A robot picks up cast-iron rings by their 136 mm bore with a three-jaw chuck, and this part is what each jaw grips with. Sizes are from the chuck's axis and the jaw's top face. The jaw is 28 mm wide and ends 106 mm out, with M8 threads at 79 and 97 mm. It pushes outward with 3,900 N and moves 5 mm inward to let go. The chuck's body under it reaches 102 mm out, and its top is 4 mm below the jaw's top face. The ring is 250 mm across, 150 mm long and weighs 42 kg; its end face should rest clear of the jaws while it is held. Castings are rough, and chips and coolant are everywhere. With two chucks on each robot, 6,000 are needed a year.

The grip pushes each finger back along its jaw with 3,900 N, and I don't want two screws resisting that by friction alone. A heel 3 mm deep hooks over the jaw's outer end and takes it at 3,900 / (3 × 28) = 46 MPa, so the two M8 screws only hold the finger down.

An 18 mm thick foot covers the jaw and gives the ring's end face a rest. Above it a post rises 40 mm into the bore. Its outer corners have a 13 mm radius, so it meets the rough bore along a narrow line. With the whole grip taken at the tip, the post bends to 3,900 × 40 / 2,700 = about 58 MPa.

Post and foot both stay 28 mm wide, like the jaw, so the finger is milled from flat C45 bar in two set-ups. The screw heads are sunk below the resting face, and zinc plating slows rust from the coolant.

The model, in FreeCAD:

```python
"""Finger."""

import FreeCAD as App
import Part
from FreeCAD import Vector
import math


def grid(xs, ys):
    return [(x, y) for x in xs for y in ys]


def rect(x0, x1, y0, y1, corner):
    """Corners of an outline are (x, y, radius)."""
    return [(x0, y0, corner), (x1, y0, corner), (x1, y1, corner), (x0, y1, corner)]


CLEARANCE = {3: 3.4, 4: 4.5, 5: 5.5, 6: 6.6, 8: 9, 10: 11, 12: 13.5, 16: 17.5, 20: 22}
HEAD = {3: (5.5, 2.5), 4: (7, 3), 5: (8.5, 4), 6: (10, 5), 8: (13, 6), 10: (16, 8), 12: (18, 10), 16: (24, 14), 20: (30, 17)}  # ISO 4762: head, key

JAW_END = 106
WORK_BORE = 136
FINGER_FOOT, FINGER_FOOT_H, FINGER_H = rect(40, JAW_END + 7, -14, 14, 3), 18, 58
FINGER_HEEL = 3  # hooks over the jaw's end and takes the grip
FINGER_POST = [(40, -14, 3), (WORK_BORE / 2, -14, 13), (WORK_BORE / 2, 14, 13), (40, 14, 3)]
FINGER_SCREWS = grid((79, 97), (0,))
SCREW_M, SCREW_GRIP = 8, 9


def outline(corners, z):
    """The face of a list of square corners, each rounded by its radius."""
    points = [Vector(x, y, z) for x, y, radius in corners]
    arcs = []
    for k, (x, y, radius) in enumerate(corners):
        corner = points[k]
        back = (points[k - 1] - corner).normalize()
        ahead = (points[(k + 1) % len(points)] - corner).normalize()
        middle = corner + (back + ahead) * (radius * (1 - math.sqrt(0.5)))
        arcs.append((corner + back * radius, middle, corner + ahead * radius))
    edges = []
    for k, (start, middle, end) in enumerate(arcs):
        edges.append(Part.Arc(start, middle, end).toShape())
        edges.append(Part.LineSegment(end, arcs[(k + 1) % len(arcs)][0]).toShape())
    return Part.Face(Part.Wire(edges))


def pad(corners, start, end):
    """An outline extruded from start to end along z."""
    return outline(corners, start).extrude(Vector(0, 0, end - start))


finger = pad(FINGER_FOOT, -FINGER_HEEL, FINGER_FOOT_H)
finger = finger.cut(Part.makeBox(JAW_END, 40, FINGER_HEEL, Vector(0, -20, -FINGER_HEEL)))
finger = finger.fuse(pad(FINGER_POST, FINGER_FOOT_H, FINGER_H)).removeSplitter()

for x, y in FINGER_SCREWS:
    clear = Part.makeCylinder(CLEARANCE[SCREW_M] / 2, SCREW_GRIP, Vector(x, y, 0))
    sunk = Part.makeCylinder((HEAD[SCREW_M][0] + 1) / 2, FINGER_FOOT_H - SCREW_GRIP, Vector(x, y, SCREW_GRIP))
    finger = finger.cut(clear).cut(sunk)

result = finger
Part.show(result)
```
